The wrist motor of a robot arm hangs in a cast link and drives a toothed belt. Design the plate between motor and link, so that the belt can be tensioned.

Zero is the motor's nominal axis, with y along the belt. The link has two ledges with M4 threads at x ±35, y ±11; its walls are 86 apart. The motor sits on top, shaft down: pilot 22 across and 2 high, flange 32 square and 6 thick, four M3 clearance holes on a circle of 36, at 45°. Its screws go in from above, and nobody can reach a nut below. The motor must move at least 1.5 mm either way along y.

The belt pulls with about 20 N at peak, besides its tension. A 4.5 mm harness passes underneath and wants an M3 fixing at x 22, y 0. 400 yearly.

The plate carries little, so its thickness follows from the threads. With no room for nuts, the motor's M3 screws bite in the plate itself; 3 mm of 304 gives six turns, where aluminium would strip sooner after a few motor changes. It also takes the 2 mm pilot without letting it through.

I laser-cut the blank, then bore the 22 mm pilot hole and tap the threads on the mill, because the pilot sets the motor's place.

Four slots, 4.5 wide, let the plate slide 2 mm either way on its M4 screws. They run along the belt, so tensioning doesn't turn the motor. The outline is 83 x 40 mm: 1.5 clear of each wall, with over 4 mm of metal outside the slots. One more M3 hole at x 22 holds the harness's tie mount.

The part in CadQuery (millimetres):

```python
"""Wrist motor plate."""

import cadquery as cq

CLEAR = {2: 2.4, 2.5: 2.9, 3: 3.4, 4: 4.5, 5: 5.5, 6: 6.6, 8: 9, 10: 11}

# AC servo motor 200 V 30 W 0.095 N m
MOTOR_PILOT = 22
MOTOR_CIRCLE = 36
MOTOR_SCREW = 3

WRIST_PLATE_Z = (818, 821)
SLOT_X, SLOT_Y, SLOT_SCREW = 35, 11, 4  # of a motor plate, from the motor's axis
PLATE_END = 9
TIE_X = 22

thickness = WRIST_PLATE_Z[1] - WRIST_PLATE_Z[0]

plate = (
    cq.Workplane("XY")
    .rect(2 * (SLOT_X + thickness + 3.5), 2 * (SLOT_Y + PLATE_END))
    .extrude(thickness)
    .edges("|Z")
    .fillet(4)
)

pilot = cq.Workplane("XY").circle(MOTOR_PILOT / 2).extrude(thickness)

slots = (
    cq.Workplane("XY")
    .rarray(2 * SLOT_X, 2 * SLOT_Y, 2, 2)
    .slot2D(4 + CLEAR[SLOT_SCREW], CLEAR[SLOT_SCREW], 90)
    .extrude(thickness)
)

motor_holes = (
    cq.Workplane("XY")
    .polarArray(MOTOR_CIRCLE / 2, 45, 360, 4)
    .circle(MOTOR_SCREW / 2)
    .extrude(thickness)
)

# M3 for the tie mount
tie_hole = cq.Workplane("XY").center(TIE_X, 0).circle(3 / 2).extrude(thickness)

result = plate.cut(pilot).cut(slots).cut(motor_holes).cut(tie_hole)
```
